Four small geared motors in a cleaning robot share this first gear, so 400,000 are needed a year. It sits on a knurled steel shaft of 2 mm that ends 5.6 mm from the motor's face, and drives acetal wheels of module 0.5, 20° pressure angle and profile shift -0.3, with 36 teeth at 12 mm centre distance or 48 teeth at 15 mm; their faces lie between 2.6 and 5.2 mm from the motor's face, the gearbox wall ends at 2.0 mm and free room ends at 10 mm. The ratios are 3:1 and 4:1, the torque reaches 13 mN m in a jam, and the gear runs in grease at up to 4,800 rpm.

Ratios of 3:1 and 4:1 on these wheels both call for 12 teeth. So few teeth would be undercut, so the profile is shifted by +0.3. The wheels' -0.3 keeps the centre distances standard.

Nylon runs well against acetal, and moulding suits a toothed part with a blind bore. In a jam the tooth force is 13/3 = 4.3 N. Over the wheel's 2.5 mm face, with a form factor of 0.3, that is about 12 MPa, which PA6 bears.

The pinion is 4.3 mm long and overlaps the wheel's face at both ends. Its bore is 1.94 mm, a 0.06 mm press on the shaft, and 3.3 mm deep. The shaft's end stops on the bore's floor, which puts the gear 2.3 mm from the motor's face, 0.3 mm clear of the wall, without a gauge.

A flared mouth guides the shaft in. The closed end is 1 mm thick and takes the moulding gate.

The part in FreeCAD (millimetres):

```python
"""Motor pinion. Pressed on until the shaft's end meets the floor of its bore.

z = 0 is its open end, 2.3 mm from the motor's face; z points away from the motor.
"""

import math
import FreeCAD as App
import Part
from FreeCAD import Vector

WHEEL_STAGES = [(0.5, 12, 36), (0.5, 12, 36), (0.6, 12, 32), (0.8, 12, 30)]  # module, pinion, wheel
SHIFT, BACKLASH = 0.3, 0.12
PRESS = 0.06
SHAFT_D = 2


def polar(r, angle):
    return Vector(r * math.cos(math.radians(angle)), r * math.sin(math.radians(angle)), 0)


def lead_in(d, size=0.4):
    """Chamfer at the mouth of a hole that runs up along z from the origin."""
    return Part.makeCone(d / 2 + size, d / 2 - 0.2, size + 0.2)


def teeth(module, count, pinion):
    """Involute spur gear, 20 degrees. A pinion has a tooth on +x, a wheel a gap."""
    shift, pressure = SHIFT if pinion else -SHIFT, math.radians(20)
    pitch = module * count / 2
    base, root, tip = pitch * math.cos(pressure), pitch - module * (1.25 - shift), pitch + module * (0.95 + shift)
    involute = lambda a: math.tan(a) - a
    thick = (math.pi / 2 + 2 * shift * math.tan(pressure) - BACKLASH) / count + involute(pressure)
    half = lambda r: math.degrees(thick - involute(math.acos(min(base / r, 1))))
    foot = base if base > root + 0.05 else root
    flank, step, edges = (foot, (foot + tip) / 2, tip), 360 / count, []
    for k in range(count):
        at = step * (k if pinion else k + 0.5)
        if foot > root:
            edges.append(Part.makeLine(polar(root, at - half(foot)), polar(foot, at - half(foot))))
        edges.append(Part.Arc(*[polar(r, at - half(r)) for r in flank]).toShape())
        edges.append(Part.makeLine(polar(tip, at - half(tip)), polar(tip, at + half(tip))))
        edges.append(Part.Arc(*[polar(r, at + half(r)) for r in reversed(flank)]).toShape())
        if foot > root:
            edges.append(Part.makeLine(polar(foot, at + half(foot)), polar(root, at + half(foot))))
        edges.append(Part.makeLine(polar(root, at + half(foot)), polar(root, at + step - half(foot))))
    return Part.Face(Part.Wire(edges))


PINION_L = 4.3
PINION_SEAT = 2.3
SHAFT_L = 5.6

pinion = teeth(*WHEEL_STAGES[0][:2], True).extrude(Vector(0, 0, PINION_L))
pinion = pinion.cut(Part.makeCylinder((SHAFT_D - PRESS) / 2, SHAFT_L - PINION_SEAT))
pinion = pinion.cut(lead_in(SHAFT_D, 0.3))

result = pinion
Part.show(result)
```
